- Joins the drive block in the lower half of a robot's body to the cap at its top, and carries the main board between them.
- Datum: centre of the body's underside, Z up, Y to the back.
- Drive block: front flat at y −8.9, top face at z 86. Two motors lie behind the flat, with a gap only on the centre line. They stand out of the top face up to z 97, and their fronts are at y −4.9.
- In front: a 6 mm tube, upright at y −15.3, which must not be touched.
- Board: 32 × 66 × 1.6 mm, centred at z 133, its front face at y −5.9, holes on 17 × 60 mm.
- Cap: rests at z 174, with screw holes at x ±7, y −2. A 5 mm tether comes down through it at y 12.4 and must be anchored.
- Load: 3 N forward or back at the top. Dry.
- 50 a year.

The tube's back is at y −12.3 and the drive block's flat at −8.9, so there are 3.4 mm for this piece. A plate 3 mm thick leaves 0.4 mm to the tube. It is 22 mm wide, less up to 4 mm for a screw's countersink, so its section modulus is at least 18 × 3² / 6 = 27 mm³. The 3 N acts 92 mm above the upper screw and gives about 10 MPa. It bends the 6061-T6 plate by less than 0.3 mm, so the tube stays free. A printed plate this thin would bend too far.

It is milled from one block. A foot from z 86 to 90 stands on the drive block, so the two countersunk screws at z 72 and 82 do not carry the height. They lie on the centre line, the only place between the motors.

Two bosses and a thickened upper end hold the board 3 mm off the plate. The head is 6 mm thick and reaches back to y 14.1. It has the cap's threads and an open notch where the tether's jacket is potted.

CAD program (FreeCAD, mm):

```python
"""Spine."""

import FreeCAD as App
import Part
from FreeCAD import Vector

LEFT, RIGHT = -1, 1
SIDES = (LEFT, RIGHT)
DOWN = Vector(0, 0, -1)
PLUS_Y = Vector(0, 1, 0)
MINUS_Y = Vector(0, -1, 0)
CLEAR = {1.6: 1.8, 2: 2.2}
COUNTERSINK = {1.6: 0.7, 2: 0.9}
MASTER_HOLES = (60, 17)

BODY_BACK = 17.5
BODY_L = 174
TETHER_D = 5
CAP_SCREW = (7, -2)
TETHER_Y = 12.4
MOTOR_BLOCK_TOP = 86
TOWER_FRONT = -8.9
SPINE_W = 22
SPINE_T = 3
SPINE_FOOT = 68
SPINE_SCREWS = (72, 82)
SPINE_HEAD = (26, 6)
MASTER_Z, MASTER_LIFT, MASTER_BOSS = 133, 3, 4.6


def bore(at, way, d, depth, lead=0):
    """A hole, with a lead-in."""
    hole = Part.makeCylinder(d / 2, depth - lead, at + way * lead, way)
    if lead:
        hole = hole.fuse(Part.makeCone(d / 2 + lead, d / 2, lead, at, way))
    return hole


def slab(x, y, z):
    """A block between two values on each axis."""
    (x0, x1), (y0, y1), (z0, z1) = x, y, z
    return Part.makeBox(x1 - x0, y1 - y0, z1 - z0, Vector(x0, y0, z0))


def slot(y0, y1, r, z, height):
    """A slot along y, round at y0 and square at y1."""
    arc = Part.Arc(Vector(r, y0, z), Vector(0, y0 - r, z), Vector(-r, y0, z)).toShape()
    sides = Part.makePolygon([Vector(-r, y0, z), Vector(-r, y1, z), Vector(r, y1, z), Vector(r, y0, z)])
    return Part.Face(Part.Wire([arc] + sides.Edges)).extrude(Vector(0, 0, height))


front = TOWER_FRONT - SPINE_T
width = (-SPINE_W / 2, SPINE_W / 2)
spine = slab(width, (front, TOWER_FRONT), (SPINE_FOOT, BODY_L))
added = [
    slab(width, (front, TOWER_FRONT + MASTER_LIFT), (MOTOR_BLOCK_TOP, MOTOR_BLOCK_TOP + 4)),  # stands on the motor block
    slab(width, (front, front + SPINE_HEAD[0]), (BODY_L - SPINE_HEAD[1], BODY_L)),
    slab(width, (front, TOWER_FRONT + MASTER_LIFT), (MASTER_Z + (MASTER_HOLES[0] - MASTER_BOSS) / 2, BODY_L)),  # carries the board's upper end
]
removed = [slot(TETHER_Y, BODY_BACK, TETHER_D / 2 + 0.1, BODY_L - SPINE_HEAD[1], SPINE_HEAD[1])]  # the tether's jacket is potted here
for z in SPINE_SCREWS:
    removed.append(bore(Vector(0, front, z), PLUS_Y, CLEAR[2], SPINE_T, lead=COUNTERSINK[2]))
for side in SIDES:
    removed.append(bore(Vector(side * CAP_SCREW[0], CAP_SCREW[1], BODY_L), DOWN, 2, SPINE_HEAD[1]))
    x, lower = side * MASTER_HOLES[1] / 2, MASTER_Z - MASTER_HOLES[0] / 2
    added.append(Part.makeCylinder(MASTER_BOSS / 2, MASTER_LIFT, Vector(x, TOWER_FRONT, lower), PLUS_Y))
    for z in (lower, lower + MASTER_HOLES[0]):
        removed.append(bore(Vector(x, TOWER_FRONT + MASTER_LIFT, z), MINUS_Y, 2, MASTER_LIFT + SPINE_T))

spine = spine.multiFuse(added).removeSplitter()
result = spine.cut(removed).removeSplitter()
Part.show(result)
```
